Behind a robot's battery we need a retainer that takes up its play in length and comes away quickly when the battery is changed.

The battery's rear face is 210 mm wide. Its handle begins 57 mm above its base, so stay below that. Two M5 threads lie in the floor plate 24 mm behind the face and 40 mm each side of the midline. The access door is 56 mm behind the face, and everything is worked through it. A 6 mm foam pad, pressed to 4 mm, goes between retainer and battery, 10 to 30 mm up.

Battery length varies by a millimetre or two. In a knock 314 N pushes rearward. Store staff do this job with one spanner. Yearly need: 200.

An angle bracket with its upright against the foam and its foot pointing at the door puts both bolts where a spanner can reach them. It is 120 mm wide, and 32 mm high, which backs the pad fully and leaves 25 mm below the handle.

The foot's two holes are slots, 10.5 × 5.5 mm along the battery. They allow 2.5 mm either way, so staff push the bracket up until the foam is squeezed and then tighten.

A knock at the pad's upper edge bends the upright: 314 × 30 = 9.4 Nm on a 120 × 3 mm section, or 52 MPa. It also tips the bracket about the end of its foot, 12 mm behind the bolts. With the push at 20 mm, each bolt sees 314 × 20/12/2 = 262 N.

I use 3 mm S235 steel, laser-cut, folded once and powder coated.

The model, in build123d:

```python
"""Battery keeper. Set in its slots, it presses the battery forward through a foam pad.

y = 0 is the upright's face against the foam, 4 mm behind the battery's rear face; y runs toward the door, and z = 0 is the battery's base.
"""

from math import cos, radians, sin
from build123d import *

STRAP_T = 3
KEEPER_W = 120
KEEPER_FOOT = 32
KEEPER_H = 32
KEEPER_BOLTS = [(-40, 20), (40, 20)]
CLEAR = {3: 3.4, 4: 4.5, 5: 5.5, 6: 6.6, 8: 9}


def span(x0, x1, y0, y1, z0, z1, mode=Mode.ADD):
    """A block between two corners."""
    with Locations((min(x0, x1), min(y0, y1), min(z0, z1))):
        return Box(abs(x1 - x0), abs(y1 - y0), abs(z1 - z0), align=Align.MIN, mode=mode)


def window(x0, x1, y0, y1, radius=0, mode=Mode.ADD):
    """A rectangle between two corners."""
    with Locations(((x0 + x1) / 2, (y0 + y1) / 2)):
        if radius:
            return RectangleRounded(abs(x1 - x0), abs(y1 - y0), radius, mode=mode)
        return Rectangle(abs(x1 - x0), abs(y1 - y0), mode=mode)


def fold(edge, out, up, width, leg, t, r, angle=90):
    """A bend and its leg on a sheet. edge: the middle of the bend's start on its inner face; out: the way off the sheet; up: the way it bends."""
    with BuildPart() as flange:
        with BuildSketch(Plane(edge, out, Vector(out).cross(Vector(up)))):
            with Locations((0, r)):
                Circle(r + t)
                Circle(r, mode=Mode.SUBTRACT)
                Polygon((0, 0), *[(4 * (r + t) * sin(radians(a)), -4 * (r + t) * cos(radians(a))) for a in (0, angle / 2, angle)], align=None, mode=Mode.INTERSECT)
            if leg:
                with Locations(Location((0, r), angle)):
                    window(0, leg, -r - t, -r)
        extrude(amount=width / 2, both=True)
    return flange.part


def knee(width, foot, height, t):
    """A sheet bent once: its foot lies on z = 0 and runs toward +y, its upright's outer face is on y = 0."""
    with BuildPart() as bracket:
        span(-width / 2, width / 2, 2 * t, foot, 0, t)
        add(fold((0, 2 * t, t), (0, -1, 0), (0, 0, 1), width, height - 2 * t, t, t))
    return bracket.part


with BuildPart() as keeper:
    add(knee(KEEPER_W, KEEPER_FOOT, KEEPER_H, STRAP_T))
    with BuildSketch(), Locations(*KEEPER_BOLTS):
        SlotOverall(CLEAR[5] + 5, CLEAR[5], rotation=90)
    extrude(amount=STRAP_T, mode=Mode.SUBTRACT)

result = keeper.part
```
